Two opposed legs of a walking toy are driven by one crank pin, so one leg's rod must step aside to pass the other's. This part is the step: it runs from the crank pin to a thicker beam beside it.

Along the part, from the crank pin's centre:
- at 0 mm it turns on a shaft 4.7 mm across, at 81 rpm, dry;
- at 32 and 48 mm it is fixed to the thicker beam by snap pins with 4.7 mm journals. Their collars, 5.8 mm across, need a recess 0.8 mm deep on one face, and their 5.2 mm lips need the same on the other.

The layer between the thicker beam and the crank web is 4 mm deep. With a leg held, the crank pushes across the part with 17.5 N at 0 mm. The part should also be useful in other models built on an 8 mm hole grid. Make 80,000 a year.

Bending settles this part: 17.5 N at 32 mm from the first fixing is 560 N mm. The answer is a flat ABS beam, 55.2 mm long, 7.2 mm wide and 3.9 mm thick, which leaves 0.1 mm of play in its layer. At the hole its section modulus is about 19 mm³, so the stress is 560 / 19 = 29 MPa, against about 40 for ABS.

I put seven holes at 8 mm pitch, not just the three in use, so the beam fits other models. Each hole is 4.9 mm, which gives the shaft 0.2 mm to turn. Both faces have 6 mm recesses, 0.8 mm deep, so the part can be fitted either way round.

Shallow pockets between the holes, 1.4 mm deep from each face, leave a 1.1 mm web and even out the wall thickness. Everything is drafted from the middle plane, so a plain two-part mould makes it.

The model, in build123d:

```python
"""Crank rod."""

import math
from build123d import *

PITCH = 8
PLAY = 0.2  # a full beam is this much thinner than the pitch; a thin one, like this, is half as much under half the pitch
DRAFT = 0.5
TAPER = math.tan(math.radians(DRAFT))
HOLE_D = 4.9
RECESS_D = 6
RECESS_H = 0.8
BEAM_W = 7.2
BEAM_T = PITCH - PLAY
THIN_T = BEAM_T / 2
POCKET_W = 4.8
POCKET_R = 3.5
POCKET_H = 3
THIN_POCKET_H = 1.4
CROSS_W = 1.8
GRIP = 0.04  # a cross axle is this much thicker than a cross hole that can spring; this part has none
SLIDING_GRIP = 0.01  # the same for a closed cross hole; this part has none
SHAFT_D = 4.7
DOWN = (Align.CENTER, Align.CENTER, Align.MAX)


def polar(radius, angle, origin=(0, 0)):
    return origin[0] + radius * math.cos(math.radians(angle)), origin[1] + radius * math.sin(math.radians(angle))


def grid(nx, ny=1):
    """Points on the pitch, centred on the origin."""
    return [((i - (nx - 1) / 2) * PITCH, (j - (ny - 1) / 2) * PITCH) for i in range(nx) for j in range(ny)]


def cross_section(diameter, arm):
    with BuildSketch() as section:
        Rectangle(2 * diameter, arm)
        Rectangle(arm, 2 * diameter)
        Circle(diameter / 2, mode=Mode.INTERSECT)
    return section.sketch


def cross_hole(ease=GRIP - SLIDING_GRIP):
    return cross_section(SHAFT_D - GRIP + ease, CROSS_W + ease)


def sprung_cross_hole(depth):
    """A drafted cross hole from z = 0 down, at its size half way, with the arm toward +x run out into a beam's window."""
    ease = depth * TAPER
    with BuildPart() as tool:
        with BuildSketch(downward(0)):
            add(cross_hole(ease))
            Rectangle(PITCH / 2, CROSS_W + ease, align=(Align.MAX, Align.CENTER))
        extrude(amount=depth, taper=DRAFT)
    return tool.part


def downward(z):
    """The plane at that height, looking down, with y kept."""
    return Plane((0, 0, z), x_dir=(-1, 0, 0), z_dir=(0, 0, -1))


def drafted_hole(diameter, depth, recess=0):
    """A cored hole that runs down from z = 0 and has its size at the bottom, with a pin's recess at its mouth if one is given."""
    with BuildPart() as tool:
        Cone(diameter / 2, diameter / 2 + depth * TAPER, depth, align=DOWN)
        if recess:
            Cone(recess / 2, recess / 2 + 2 * RECESS_H * TAPER, RECESS_H, align=DOWN)
    return tool.part


def pocket(depth):
    """The waisted relief between two holes of a beam, from z = 0 down."""
    with BuildPart() as tool:
        with BuildSketch(downward(0)):
            Rectangle(PITCH / 2, POCKET_W)
            with Locations(*grid(2)):
                Circle(POCKET_R, mode=Mode.SUBTRACT)
        extrude(amount=depth, taper=DRAFT)
    return tool.part


arms = [(6, 0)]
thickness = THIN_T
crosses = False

holes, pockets, windows, ends = [(0, 0)], [], [], []
for pitches, angle in arms:
    holes += [polar(k * PITCH, angle) for k in range(1, pitches + 1)]
    pockets += [Location(polar((k + 0.5) * PITCH, angle), angle) for k in range(pitches)]
    if crosses:
        ends.append((holes.pop(), angle + 180))
        windows.append(pockets.pop())
if crosses and len(arms) == 1:
    ends.append((holes.pop(0), 0))
    windows.append(pockets.pop(0))
with BuildPart() as part:
    with BuildSketch():
        for pitches, angle in arms:
            with Locations(polar(pitches * PITCH / 2, angle)):
                SlotCenterToCenter(pitches * PITCH, BEAM_W, rotation=angle)
    extrude(amount=thickness / 2, taper=DRAFT)
    with Locations((0, 0, thickness / 2)):
        with Locations(*holes):
            add(drafted_hole(HOLE_D, thickness / 2, RECESS_D), mode=Mode.SUBTRACT)
        for places, depth in ((pockets, POCKET_H if thickness == BEAM_T else THIN_POCKET_H), (windows, thickness / 2)):
            if places:
                with Locations(*places):
                    add(pocket(depth), mode=Mode.SUBTRACT)
        if crosses:
            with Locations(*[Location(centre, angle) for centre, angle in ends]):
                add(sprung_cross_hole(thickness / 2), mode=Mode.SUBTRACT)
    mirror(about=Plane.XY)

result = part.part
```
